Between the spinning blade rows of a vacuum pump lie fixed discs in halves, with rims Ø323.4 and 0.8 thick. This ring holds one rim down and carries the next, 14.2 mm above the first rim's top face, which is the datum. The piece under the lower rim has a register of Ø324, 3 high, that ends at the rim. The piece over the upper rim has a skirt of Ø324.1 bore that hangs down to 11.5 mm above the datum. Blade tips of Ø310 turn inside, and the casing's bore is Ø330. The stack is clamped with about 90 kN in vacuum and process gas. Each pump takes three, so 1,200 a year.

Height and concentricity are what this ring is for. I turn it from 6061-T6 ring stock, with the heights cut in one chucking so that little error adds up through the stack. Aluminium also leads heat away from the discs.

The bore is Ø314, which leaves 2 mm to the blade tips, and the outside is Ø329, 0.5 mm clear of the casing. The rim is gripped over 4.7 mm of width, so 90 kN gives about 19 MPa.

A lip 2.45 thick hangs 3.5 mm below the seat. It passes the 0.8 rim and overlaps the register below by 2.7 mm, with 0.05 of play on the radius. The remaining 0.3 mm keeps the lip from bottoming, so the clamp force always goes through the rim. The top carries the same Ø324 register, 3 high, for the piece above.

The model, in OpenSCAD:

```openscad
// Lower spacer.

$fn = 360;

ROW_H = 6;
ROW_GAP = 1.5;
SHEET_T = 0.8;
SHEET_H = 6;
SPACER_IN = 157;
SPACER_R = 164.5;
LIP_R = 162;
LIP_H = 3;

height = ROW_H + SHEET_H + 2 * ROW_GAP - SHEET_T;
lip = 0.3 - LIP_H - SHEET_T;

// Revolves an outline of (radius, z) about z.
module turned(points) {
    rotate_extrude()
        polygon(points);
}

turned([
    [SPACER_IN, 0],
    [LIP_R + 0.05, 0],
    [LIP_R + 0.05, lip],
    [SPACER_R, lip],
    [SPACER_R, height - LIP_H],
    [LIP_R, height - LIP_H],
    [LIP_R, height],
    [SPACER_IN, height]
]);
```
